Each of a drone's four landing legs needs a socket under the body plate from which the leg can be removed. The datum is the middle of four M6 bolts on the plate's underside; they stand 36.8 mm from it, two across the drone and two fore and aft, and reach 8.2 mm below the plate. The leg's axis crosses the plate's underside 11.5 mm inboard of the datum and leans outward by 24 degrees going down. The leg is a tube with its end ground to 29.6 mm and chamfered by 0.5 mm, 27 mm bore, and it starts 9.4 mm down its axis; a 5 mm hole crosses it fore and aft at 39 mm. Level cross tubes tie it to the leg opposite, 129 and 479 mm down its axis, and take most of the bending in a landing. A hard landing pushes up with 650 N. Yearly need: 400.

A slanted tube under a flat flange would waste most of a billet, so this is an A356 investment casting. Only the flange, the seat, the clamp's cuts and the holes are machined.

The flange is 8.5 mm thick and tapped M6, so the bolts use nearly all of it and don't stick out. The seat is bored to 29.65 mm, 38.6 mm long, with a 3.2 mm wall. At its top a shoulder round a 25 mm port stops the leg. A landing puts 650 × cos 24° = 594 N along the leg, which on the 70 mm² of its end face is 8.5 MPa, so the clamp needn't hold it by friction.

A slit and a cross cut 18 mm behind the mouth free two jaws, which an M4 screw closes. Without the cross cut the screw would have to bend the whole socket. The cut ends in 6 mm round holes, so no crack starts at a sharp corner. A 4 mm pin through socket and leg backs the grip.

CAD program (FreeCAD, mm):

```python
"""Leg socket."""

import math
import FreeCAD as App
import Part
from FreeCAD import Vector

ARM_Z = 704  # middle of the body, halfway between its plates, above the floor
CLEAR = {3: 3.4, 4: 4.5, 5: 5.5, 6: 6.6, 8: 9, 10: 11}
LEAD_IN = 0.5  # chamfer at the mouth of the seat
PRESS = 0.02  # by which the pin's hole is under size
PLATE_T = 3.42
DECK = 30  # half the room between the plates
SKIN = DECK + PLATE_T
LEAN = 24
LEG_Y = 175
SKID_X = 452
LEG_L = 682
SHOE_D = 45
SKID_Z = SHOE_D / 2
TEE_BRANCH_D = 36
TEE_PORT = 25
CLAMP_BORE = 29.65
TEE_PIN_D = 4
SQUARE_TEE = dict(lean=0, run=(-20, 20), reach=45, stop=18, rib=0)
EAR_L, EAR_W, EAR_H, EAR_ROUND, PINCH_BACK, PINCH_H = 19, 16, 25.5, 4, 9, 21
SLIT_W, SLIT_SAW, SLIT_BACK, SLIT_H = 1.5, 50, 7, 37
JAW_L = 18  # the slit ends in a cut across the clamp, which frees its two jaws
RELIEF_D, RELIEF_ANGLE = 6, 40  # each end of that cut runs out in a round hole, this far up from the pin, so that no crack starts there
LEG_FLANGE, LEG_FLANGE_T, LEG_FLANGE_ROUND, LEG_SOCKET_L = 66, 8.5, 7, 48
BOLT_SQUARE = 52
X, Y, Z = Vector(1, 0, 0), Vector(0, 1, 0), Vector(0, 0, 1)


def sin(degrees):
    return math.sin(math.radians(degrees))


def cos(degrees):
    return math.cos(math.radians(degrees))


def tan(degrees):
    return math.tan(math.radians(degrees))


def polar(r, degrees):
    return r * cos(degrees), r * sin(degrees)


def leg_x(z):
    return SKID_X - (z - SKID_Z) * tan(LEAN)


LEG_SHIFT = LEG_Y - leg_x(ARM_Z - SKIN)  # from the middle of the leg socket's flange to the leg
LEG_STOP = (ARM_Z - SKIN - SKID_Z) / cos(LEAN) - SQUARE_TEE["stop"] - LEG_L
JAW_ROOT = (CLAMP_BORE + TEE_BRANCH_D) / 4 * sin(RELIEF_ANGLE)  # the cut ends in the middle of its relief holes
LEG_CLAMP = App.Placement(Vector(LEG_SHIFT, 0, 0), App.Rotation(Y, 90 + LEAN))


def clamp_body(start, reach):
    ear = Part.makeBox(EAR_L, EAR_W, EAR_H, Vector(reach - EAR_L, -EAR_W / 2, 0))
    ear = ear.makeFillet(EAR_ROUND, [e for e in ear.Edges if abs(e.CenterOfMass.y) < 0.001])
    branch = Part.makeCylinder(TEE_BRANCH_D / 2, reach - start, Vector(start, 0, 0), X)
    return branch.fuse(ear).removeSplitter()


def reliefs(reach):
    """The two relief holes of a clamp."""
    holes = []
    for side in (1, -1):
        out = Vector(0, side * cos(RELIEF_ANGLE), sin(RELIEF_ANGLE))
        base = Vector(reach - JAW_L - SLIT_W / 2, 0, 0) + out * (TEE_BRANCH_D / 4)
        holes.append(Part.makeCylinder(RELIEF_D / 2, TEE_BRANCH_D / 2, base, out))
    return holes


def clamp_room(start, stop, reach):
    """The port, the tube's seat, the slit, the cut behind the jaws with its reliefs, and the holes of the pin and the pinch screw."""
    bore = CLAMP_BORE / 2
    profile = [(start, 0), (reach, 0), (reach, bore + LEAD_IN), (reach - LEAD_IN, bore), (stop, bore), (stop, TEE_PORT / 2), (start, TEE_PORT / 2), (start, 0)]
    seat = Part.Face(Part.makePolygon([Vector(x, 0, -r) for x, r in profile])).revolve(Vector(0, 0, 0), X, 360)

    def saw(x, z):
        return Vector(reach + x, -SLIT_W / 2, SLIT_H + z)

    r = SLIT_SAW / 2
    slit = Part.Face(Part.Wire([
        Part.LineSegment(saw(-SLIT_BACK, -r), saw(SLIT_BACK, -r)).toShape(),
        Part.Arc(saw(SLIT_BACK, -r), saw(SLIT_BACK + r, 0), saw(SLIT_BACK, r)).toShape(),
        Part.LineSegment(saw(SLIT_BACK, r), saw(-SLIT_BACK, r)).toShape(),
        Part.Arc(saw(-SLIT_BACK, r), saw(-SLIT_BACK - r, 0), saw(-SLIT_BACK, -r)).toShape(),
    ])).extrude(Vector(0, SLIT_W, 0))

    jaw_cut = Part.makeBox(SLIT_W, 2 * TEE_BRANCH_D, EAR_H, Vector(reach - JAW_L - SLIT_W, -TEE_BRANCH_D, JAW_ROOT))
    pin_l = TEE_BRANCH_D + 2
    pin = Part.makeCylinder((TEE_PIN_D - PRESS) / 2, pin_l, Vector(reach - PINCH_BACK, -pin_l / 2, 0), Y)
    pinch = Vector(reach - PINCH_BACK, 0, PINCH_H)
    clearance = Part.makeCylinder(CLEAR[4] / 2, EAR_W / 2, pinch, Y)
    thread = Part.makeCylinder(4 / 2, EAR_W / 2, pinch, -Y)  # M4
    return seat.multiFuse([slit, jaw_cut, *reliefs(reach), pin, clearance, thread])


LEG_FLANGE_BOLTS = [polar(BOLT_SQUARE / math.sqrt(2), 90 * k) for k in range(4)]


def leg_socket_body():
    clamp = clamp_body(-LEG_FLANGE_T - 2, LEG_SOCKET_L).transformed(LEG_CLAMP.toMatrix())
    clamp = clamp.cut(Part.makeBox(200, 200, 100, Vector(-100, -100, -1)))
    flange = Part.makeBox(LEG_FLANGE, LEG_FLANGE, LEG_FLANGE_T, Vector(-LEG_FLANGE / 2, -LEG_FLANGE / 2, -LEG_FLANGE_T))
    corners = [e for e in flange.Edges if abs(e.CenterOfMass.z + LEG_FLANGE_T / 2) < 0.001]
    flange = flange.makeFillet(LEG_FLANGE_ROUND, corners)
    flange.rotate(Vector(0, 0, 0), Z, 45)
    return flange.fuse(clamp).removeSplitter()


socket = leg_socket_body()
socket = socket.cut(clamp_room(-LEG_FLANGE_T, LEG_STOP, LEG_SOCKET_L).transformed(LEG_CLAMP.toMatrix()))
for x, y in LEG_FLANGE_BOLTS:
    socket = socket.cut(Part.makeCylinder(6 / 2, LEG_FLANGE_T, Vector(x, y, -LEG_FLANGE_T)))  # M6

result = socket.removeSplitter()
Part.show(result)
```
